In the middle of a robot's turning deck is a hole through which a fixed camera reads a code under the rack above. Something must close that hole against drips and dust yet leave the view open.

Heights are from the seat in the deck; the lift axis is the centre.
- Hole above the seat: 200 diameter, 10.5 deep; below the seat, 196 diameter. Four M4 threads lie on a 188 circle, in bosses that reach in to radius 88.5 at the seat.
- A toughened glass disc, 70 × 2, is to be bonded in.
- Camera: the lens is 28 across, with its top 71 below the seat when the deck is down. The deck turns endlessly above it and rises 60.
- Technicians reach the fuses through this hole, so it must open from above.
- Indoor use, no load but a dropped tool. 2,000 a year.

The window belongs low, close to the lens, with a mouth that widens upward so its rim stays out of the picture while the deck is down. That makes a funnel: the floor's underside is 65 below the seat, 6 above the lens, and the inside opens from radius 48 to 85. Its outside, 86.7 at the seat and 87.9 with the round under the flange, just passes the screw bosses.

The floor has a 48 mm hole. The 70 mm glass covers it with 11 of bonding width all round, and drips stay on top. With the deck up, the top of this hole is 69 above the lens and leaves a view of only 19 degrees to each side of the axis, so the code is to be read before the lift.

ABS is tough enough and moulds well in an even 3 mm wall. The cone's slope is nearly 30 degrees, so it leaves the mould freely; corners are rounded 2. A flange of radius 99.5 drops into the deck's hole with 0.5 to spare. Four screws from above hold it, and taking them out opens the way to the fuses.

Between the bosses the flange laps the seat by only about 1.5. Laid dry, that joint would let water that runs down the hole's wall seep through to the fuses, and so would the four screw holes. The flange is therefore bedded in a non-setting sealant that is safe on ABS: a 2 mm bead all round the seat, and a ring of it round each thread, before the sleeve is screwed down. The sleeve still lifts out; after each opening the old sealant is wiped off and new laid.

The model, in CadQuery:

```python
"""Centre sleeve. z = 0 is the ground under the robot; with the deck down, the seat is at z = 257."""

from math import cos, radians, sin
import cadquery as cq


def polar(r, angle, centre=(0, 0)):
    return (centre[0] + r * cos(radians(angle)), centre[1] + r * sin(radians(angle)))


PLATE_HOLE_R = 100
SLEEVE_Z, SLEEVE_SCREWS = 257, [polar(94, 45 + 90 * k) for k in range(4)]
SLEEVE_FLOOR, SLEEVE_FLOOR_R, SLEEVE_MOUTH_R, SLEEVE_HOLE_R, SLEEVE_T = 192, 48, 85, 24, 3
CLEARANCE = {3: 3.4, 4: 4.5, 5: 5.5, 6: 6.6, 8: 9, 10: 11}


rim, top = PLATE_HOLE_R - 0.5, SLEEVE_Z + SLEEVE_T

# A profile of (r, z), revolved about z.
sleeve = (
    cq.Workplane("XZ")
    .polyline([
        (SLEEVE_HOLE_R, SLEEVE_FLOOR),
        (SLEEVE_FLOOR_R + 1.7, SLEEVE_FLOOR),
        (SLEEVE_MOUTH_R + 1.7, SLEEVE_Z),
        (rim, SLEEVE_Z),
        (rim, top),
        (SLEEVE_MOUTH_R, top),
        (SLEEVE_FLOOR_R, SLEEVE_FLOOR + SLEEVE_T),
        (SLEEVE_HOLE_R + 0.1, SLEEVE_FLOOR + SLEEVE_T),
    ])
    .close()
    .revolve(360, (0, 0, 0), (0, 1, 0))
)
sleeve = (
    sleeve.edges("%CIRCLE")
    .filter(lambda e: SLEEVE_HOLE_R + 1 < e.radius() < rim - 1)
    .fillet(2)
)

# the flange is bedded in non-setting sealant, all round and about each screw
screw_holes = (
    cq.Workplane("XY", origin=(0, 0, SLEEVE_Z))
    .pushPoints(SLEEVE_SCREWS)
    .circle(CLEARANCE[4] / 2)
    .extrude(SLEEVE_T)
)

result = sleeve.cut(screw_holes)
```
